A robot mop carries a removable water tank at its tail, made in two watertight halves; this is the upper one, 100,000 a year. From the robot's centre on the floor (mm, z up, rear at +y), the lower half's rim lies at z 20.7 and follows a 160 radius cut off at y 59. The chassis deck is at z 23, and between x ±50 it runs on to the rear under the blower. Upright walls edge that part; their tops slope from z 67.7 at y 101 to 67.2 at y 154 and can carry the tank. A front wall at y 100 joins them out to x ±108, then slants forward on the line to (±140, 83.4) until it meets the side of the body's shell, which is also above z 70.6. The tank slides out rearward. Sprung noses at (±98, 70) dip to z 21.2 to hold it. An air nozzle, 4 across, pokes through the front wall at x -101, z 60, and needs a 7 mm hole for its seal, in which a valve lets air in but not out. The filler's silicone plug fits a 16 mm hole; its flange is 22 across and 1.5 thick, and its tab reaches 17 from the middle. The whole tank holds at least 350 ml, weighs about 6 N full and sees a few kilopascals.

Only 2.3 mm separates the rim from the deck, so the middle is a flat plate 1.8 mm thick. The volume comes from two hollow wings, one on each side of the blower, that rise to z 70. Each has room for about 88 ml.

The plate alone would let the tank droop. A rail along the top of each wing therefore hangs over the chassis wall and follows its slope. Each rail is about 47 mm long and carries 3 N, so its stress is negligible. Low pads on the wings' tops keep the tank from tilting.

Dents 1.4 mm deep, with sloping sides, take the sprung noses and let go when the tank is pulled. Each wing has a 16 mm filler in a sunk seat, with room for a fingernail. The right wing also has the 7 mm air port in its front wall.

With a filler in the left wing only, the right one would not fill: the port's valve lets no air out, so its 88 ml would stay air. The lower half holds about 260 ml, which with the left wing makes 348 ml at most, just short of the 350 needed; with both wings it makes about 436 ml. The second filler mirrors the first and takes a second plug of the same kind, turned to lay its tab in the seat. Both are opened for filling.

It is moulded in ABS, which welds well to a lower half of the same material. A lip under the rim finds that half before welding. One slide forms the port and the rails' undersides.

The model, in FreeCAD:

```python
"""Tank top."""

import FreeCAD as App
import Part
from FreeCAD import Vector
from math import atan2, cos, degrees, hypot, radians, sin, sqrt, tan

COVER_WALL = 1.8
THIN_WALL = 1.5
DRAFT = 1
DEEP_DRAFT = 0.6
CORNER_R = 1
THIN_CORNER_R = 0.8
TANK_R = 160
TANK_FRONT = 59
Z_WELD = 20.7
Z_WING = 70
TONGUE_X = 50
BULKHEAD = ((108, 100), (140, 83.4))
Z_RAIL, RAIL_X = (67.7, 67.2), 47.3  # front and rear
PORT_AT = (-101, 60)
PORT_D = 7
FILL_AT = (72, 119)
FILL_D = 16
FILL_TAB = (14, -20)
CATCH_AT = (98, 52)
CATCH_REACH = 18
CATCH_BITE = 1.3
WING_PAD_AT = (56, 147.3)


def polar(r, angle):
    return Vector(r * cos(radians(angle)), r * sin(radians(angle)), 0)


Z_TANK_TOP = Z_WELD + COVER_WALL
FAR = 200
UP = Vector(0, 0, 1)


def oblong(x0, x1, y0, y1):
    return [Vector(x0, y0, 0), Vector(x1, y0, 0), Vector(x1, y1, 0), Vector(x0, y1, 0)]


def centred(size, at=(0, 0)):
    return oblong(at[0] - size[0] / 2, at[0] + size[0] / 2, at[1] - size[1] / 2, at[1] + size[1] / 2)


def inward(a, b):
    """The unit normal to the left of the line from a to b."""
    return Vector(a.y - b.y, b.x - a.x, 0).normalize()


def inset(points, by):
    """The corners of a counterclockwise polygon, with all its sides moved inward."""
    moved = []
    for a, b, c in zip(points[-1:] + points[:-1], points, points[1:] + points[:1]):
        n, m = inward(a, b), inward(b, c)
        moved.append(b + (n + m) * (by / (1 + n.dot(m))))
    return moved


def polygon(points, grow=0):
    return lambda by: [(p,) for p in inset(points, by - grow)]


def both_sides(shape):
    return [shape, shape.mirror(Vector(0, 0, 0), Vector(1, 0, 0))]


def tapered(plan, z0, z1, draft=DRAFT):
    """The plan at z0, narrowing by its draft toward z1.

    plan(by) lists the corners, moved inward by that much; a corner where an arc
    starts is followed by the arc's centre and angle.
    """
    low, high = plan(0), plan(abs(z1 - z0) * tan(radians(draft)))
    starts = [Vector(step[0].x, step[0].y, z0) for step in low]
    ends = [Vector(step[0].x, step[0].y, z1) for step in high]
    sides, rim0, rim1 = [], [], []
    for i, step in enumerate(low):
        j = (i + 1) % len(low)
        a, b, c, d = starts[i], starts[j], ends[j], ends[i]
        if len(step) > 1:
            centre, angle = step[1:]
            turn = (centre, UP if angle > 0 else -UP, abs(angle))
            sides.append(Part.makeLine(a, d).revolve(*turn))
            rim0.append(Part.Vertex(a).revolve(*turn))
            rim1.append(Part.Vertex(d).revolve(*turn))
        else:
            sides.append(Part.Face(Part.makePolygon([a, b, c, d, a])))
            rim0.append(Part.makeLine(a, b))
            rim1.append(Part.makeLine(d, c))
    caps = [Part.Face(Part.Wire(rim)) for rim in (rim0, rim1)]
    return Part.makeSolid(Part.makeShell(sides + caps))


def tapered_disc(r, z0, z1, draft):
    return Part.makeCone(r, r - (z1 - z0) * tan(radians(draft)), z1 - z0, Vector(0, 0, z0))


def middle(edge):
    return edge.valueAt((edge.FirstParameter + edge.LastParameter) / 2)


def tank_plan(by=0):
    r, y, corner = TANK_R, TANK_FRONT, 6
    x = sqrt((r - corner) ** 2 - (y + corner) ** 2)
    angle = degrees(atan2(y + corner, x))
    return [
        (Vector(-x, y, 0),),
        (Vector(x, y, 0), Vector(x, y + corner, 0), 90 + angle),
        (polar(r, angle), Vector(0, 0, 0), 180 - 2 * angle),
        (polar(r, 180 - angle), Vector(-x, y + corner, 0), 90 + angle),
    ]


def wing_corners(reach=0.15):
    """It follows the slanted bulkhead for that share of its length."""
    (x0, y0), (x1, y1) = [(x + 0.2, y + 0.6) for x, y in BULKHEAD]
    return [
        Vector(TONGUE_X + 0.2, FAR, 0),
        Vector(TONGUE_X + 1.3, y0, 0),
        Vector(x0, y0, 0),
        Vector(x0 + (x1 - x0) * reach, y0 + (y1 - y0) * reach, 0),
        Vector(FAR, FAR, 0),
    ]


def wing_plan(by):
    """With a flap that closes the gap to the top shell; its outer end is left long."""
    flap_r, flap_end = TANK_R - 2.3, 30
    corners = wing_corners()
    # the rounded corner between the wing's side and the flap
    n = inward(corners[3], corners[4])
    along = (corners[4] - corners[3]).normalize()
    foot = corners[3] - n * CORNER_R
    s = foot.dot(along)
    centre = foot + along * (sqrt(s * s - foot.dot(foot) + (flap_r - CORNER_R) ** 2) - s)
    out = Vector(centre).normalize()

    a, b, c, d, _ = inset(corners, by)
    a = b + (a - b) * ((FAR - b.y) / (a.y - b.y))
    return [
        (a,),
        (b,),
        (c,),
        (d,),
        (centre + n * (CORNER_R + by), centre, -degrees(n.getAngle(out))),
        (centre + out * (CORNER_R + by), Vector(0, 0, 0), flap_end - degrees(atan2(out.y, out.x))),
        (polar(flap_r + by, flap_end),),
        (polar(FAR, flap_end),),
        (Vector(FAR, FAR, 0),),
    ]


y0, y1 = BULKHEAD[0][1] + 3, 150

wing = tapered(wing_plan, Z_TANK_TOP, Z_WING, DEEP_DRAFT)
wing = wing.common(tapered_disc(TANK_R, Z_TANK_TOP, Z_WING, DEEP_DRAFT))
wing = wing.common(tapered(polygon(oblong(0, 129.5, 0, FAR)), Z_TANK_TOP, Z_WING, DEEP_DRAFT))
wings = Part.makeCylinder(FAR, COVER_WALL, Vector(0, 0, Z_WELD))
wings = wings.fuse(both_sides(wing)).removeSplitter()
roots = [
    e for e in wings.Edges
    if abs(middle(e).z - Z_TANK_TOP) < 1e-4 and hypot(middle(e).x, middle(e).y) < TANK_R - 2.2
]
wings = wings.makeFillet(THIN_CORNER_R, roots)
top = wings.common(tapered(tank_plan, Z_WELD, Z_WING, 0)).removeSplitter()

room = tapered(polygon(wing_corners(), -COVER_WALL), Z_WELD, Z_WING - COVER_WALL, DEEP_DRAFT)
room = room.common(tapered_disc(TANK_R - COVER_WALL, Z_WELD, Z_WING - COVER_WALL, DEEP_DRAFT)).removeSplitter()
room = room.makeFillet(CORNER_R, [e for e in room.Edges if abs(middle(e).z - Z_WELD) > 1e-4])

# rails, pads that keep it from tilting, a lip that finds the floor, and seats for the catches
rail = Part.Face(Part.makePolygon([
    Vector(RAIL_X, y0, Z_RAIL[0] + 0.05),
    Vector(RAIL_X, y1, Z_RAIL[1] + 0.1),
    Vector(RAIL_X, y1, Z_WING),
    Vector(RAIL_X, y0, Z_WING),
    Vector(RAIL_X, y0, Z_RAIL[0] + 0.05),
])).extrude(Vector(TONGUE_X + 2.2 - RAIL_X, 0, 0))
top = top.fuse(both_sides(rail)).removeSplitter()
under_rails = [
    e for e in top.Edges
    if e.Length > 40
    and Z_RAIL[1] < middle(e).z < Z_RAIL[0]
    and RAIL_X + 1 < abs(middle(e).x) < TONGUE_X + 2.2
]
top = top.makeFillet(THIN_CORNER_R, under_rails)
wing_pad = Part.makeCylinder(1.2, 0.45, Vector(*WING_PAD_AT, Z_WING))
top = top.fuse(both_sides(wing_pad)).removeSplitter()
top = top.cut(both_sides(room))

lip_z = Z_WELD - 1.5
front_lip = Part.makeBox(220, 1.2, 1.5, Vector(-110, TANK_FRONT + COVER_WALL + 0.2, lip_z))
rear_lip = Part.makeCylinder(TANK_R - COVER_WALL - 0.2, 1.5, Vector(0, 0, lip_z))
rear_lip = rear_lip.cut(Part.makeCylinder(TANK_R - COVER_WALL - 1.4, 1.5, Vector(0, 0, lip_z)))
rear_lip = rear_lip.common(Part.makeBox(90, FAR - 100, 1.5, Vector(-45, 100, lip_z)))
top = top.fuse([front_lip, rear_lip]).removeSplitter()

catch = polygon(centred((7, 2 * CATCH_BITE + 2.2), at=(CATCH_AT[0], CATCH_AT[1] + CATCH_REACH)))
top = top.fuse(both_sides(tapered(catch, Z_WELD, Z_WELD - CATCH_BITE, 20))).removeSplitter()
top = top.cut(both_sides(tapered(catch, Z_TANK_TOP, Z_TANK_TOP - CATCH_BITE - 0.1, 45)))


# a filler in each wing, as the port's valve lets no air out, with room for the plug's tab and a fingernail; and the air port
def recesses(grow, z0, z1, draft=0):
    """One in each wing, narrowing from z0 down to z1."""
    r, reach = FILL_D / 2 + 3.3 + grow, FILL_TAB[0] + 3

    def tab(by):
        half = 3.5 + grow - by
        return [
            (Vector(0, -half, 0),),
            (Vector(reach, -half, 0), Vector(reach, 0, 0), 180),
            (Vector(reach, half, 0),),
            (Vector(0, half, 0),),
        ]

    if draft:
        disc = Part.makeCone(r - (z0 - z1) * tan(radians(draft)), r, z0 - z1, Vector(0, 0, z1))
    else:
        disc = Part.makeCylinder(r, z0 - z1, Vector(0, 0, z1))
    solid = disc.fuse(tapered(tab, z0, z1, draft)).removeSplitter()
    x, y = FILL_AT
    places = [
        App.Placement(Vector(x, y, 0), App.Rotation(UP, FILL_TAB[1])),
        App.Placement(Vector(-x, y, 0), App.Rotation(UP, 180 - FILL_TAB[1])),
    ]
    return [solid.transformed(place.toMatrix()) for place in places]


ceiling = Z_WING - COVER_WALL
top = top.fuse(recesses(COVER_WALL, ceiling, ceiling - THIN_WALL, DRAFT)).removeSplitter()
top = top.cut(recesses(0, Z_WING, Z_WING - THIN_WALL))
top = top.cut(both_sides(Part.makeCylinder(FILL_D / 2, Z_WING - Z_TANK_TOP, Vector(*FILL_AT, Z_TANK_TOP))))
top = top.cut(Part.makeCylinder(PORT_D / 2, 5, Vector(PORT_AT[0], BULKHEAD[0][1], PORT_AT[1]), Vector(0, 1, 0)))

result = top.removeSplitter()
Part.show(result)
```
